- Two small motors lie end to end across a model car's floor plate. This part keeps fingers and loose wires off their cans and the encoders between them.
- Datum: the plate's top, below the motors' common axis and midway between them.
- Cans: 33 mm in diameter, axis 19.5 mm up. The gearboxes at their outer ends are 37 mm in diameter, and their inner faces stand 68 mm apart.
- Two flat leads leave forward, 6 mm either side of the middle and about 8 mm up.
- The plate has 3.4 mm holes 23.5 mm ahead of the axis, 22 mm either side of the middle. It ends 20 mm behind the axis.
- Load: a hand pressing on it. Dry rooms.
- It goes on from above, after the motors.
- 2,000 a year.

An arch follows the cans and needs the least height. At 2,000 a year a simple two-plate mould pays, and ABS is tough enough for handling.

The inside radius is 17.1 mm, 0.6 mm clear of the cans, with a 1.6 mm wall. At its foot the arch is 67.4 mm long, which leaves 0.3 mm to each gearbox. The ends lean 0.5 degrees for draft.

Below the round part the legs lean outward by 3 degrees, because the mould's halves shut on each other along them. The rear foot still ends just inside the plate's edge.

The front leg has a notch 18 mm wide at the foot and 11 mm high for both leads. Two lugs, 8 mm wide and 2 mm thick, reach forward to the plate's holes. The rear leg only stands on the plate, as there is no room for lugs behind it. Radii of 0.5 mm ease the lug roots and the notch's corners.

The part in build123d (millimetres):

```python
"""Motor lid."""

import math
from build123d import *

TYRE_D = 65  # nominal, at the foot of the tread
TREAD_H = 1
AXLE_Z = TYRE_D / 2 + TREAD_H
SHEET = 2
M3_CLEAR = 3.4
CHASSIS_Z = 19
FLOOR_Z = CHASSIS_Z + SHEET
SHAFT_OFF = 7
MOTOR_Z = AXLE_Z + SHAFT_OFF
LID_R, LID_WALL, LID_L = 18.7, 1.6, 67.4
LID_DRAFT, LID_END_DRAFT = 3, 0.5  # the mould shuts steel on steel along the legs, so they lean 3 degrees
LID_LUG_X, LID_LUG_Y, LID_LUG_W, LID_LUG_T = 22, 23.5, 8, 2  # ahead of the rear axle
LID_NOTCH_W, LID_NOTCH_H = 18, 11  # for the motor leads
LID_ROOT_R = 0.5  # at the lugs and in the notch
UP = (Align.CENTER, Align.CENTER, Align.MIN)
CUT = Mode.SUBTRACT


def around(middle, width):
    return middle - width / 2, middle + width / 2


def rounds(d, zs, at=((0, 0),), mode=Mode.ADD):
    with Locations(*[(x, y, min(zs)) for x, y in at]):
        Cylinder(d / 2, abs(zs[1] - zs[0]), align=UP, mode=mode)


def outline(points, plane=Plane.XY):
    with BuildSketch(plane) as sketch:
        with BuildLine():
            Polyline(*points, close=True)
        make_face()
    return sketch.sketch


def both_sides(points):
    return points + [(-x, y) for x, y in reversed(points)]


def slope(degrees):
    return math.tan(math.radians(degrees))


def lid_arch(radius, length):
    """The arch over the motors, standing on z = 0, with draft on its legs."""
    middle, a = MOTOR_Z - FLOOR_Z, math.radians(LID_DRAFT)
    y, z = radius * math.cos(a), middle + radius * math.sin(a)
    foot = y + z * slope(LID_DRAFT)
    with BuildPart() as arch:
        with BuildSketch(Plane.YZ):
            with BuildLine():
                Polyline((-y, z), (-foot, 0), (foot, 0), (y, z))
                ThreePointArc((y, z), (0, middle + radius), (-y, z))
            make_face()
        extrude(amount=length / 2, both=True)
    return arch.part


height, wall_y = MOTOR_Z - FLOOR_Z + LID_R, LID_R - LID_WALL / 2
with BuildPart() as lid:
    add(lid_arch(LID_R, LID_L))
    ends = both_sides([(LID_L / 2, 0), (LID_L / 2 - (height + 1) * slope(LID_END_DRAFT), height + 1)])
    extrude(outline(ends, Plane.XZ), amount=height, both=True, mode=Mode.INTERSECT)
    with BuildSketch():
        with Locations(*[(x, -(LID_LUG_Y + wall_y) / 2 + 1) for x in (LID_LUG_X, -LID_LUG_X)]):
            SlotCenterToCenter(LID_LUG_Y - wall_y + 2, LID_LUG_W, rotation=90)
    extrude(amount=LID_LUG_T)
    add(lid_arch(LID_R - LID_WALL, LID_L + 2), mode=CUT)
    notch = both_sides([(LID_NOTCH_W / 2, 0), (LID_NOTCH_W / 2 - 1, LID_NOTCH_H)])
    extrude(outline(notch, Plane.XZ), amount=LID_R + 2, dir=(0, -1, 0), mode=CUT)
    lug_roots = lid.edges().filter_by(Axis.X).filter_by_position(Axis.Z, *around(LID_LUG_T, 0.1))
    notch_corners = lid.edges().filter_by(Axis.Y).filter_by_position(Axis.Z, *around(LID_NOTCH_H, 0.1))
    fillet(lug_roots + notch_corners, LID_ROOT_R)
    rounds(M3_CLEAR, (0, LID_LUG_T), [(x, -LID_LUG_Y) for x in (LID_LUG_X, -LID_LUG_X)], CUT)

result = lid.part
```
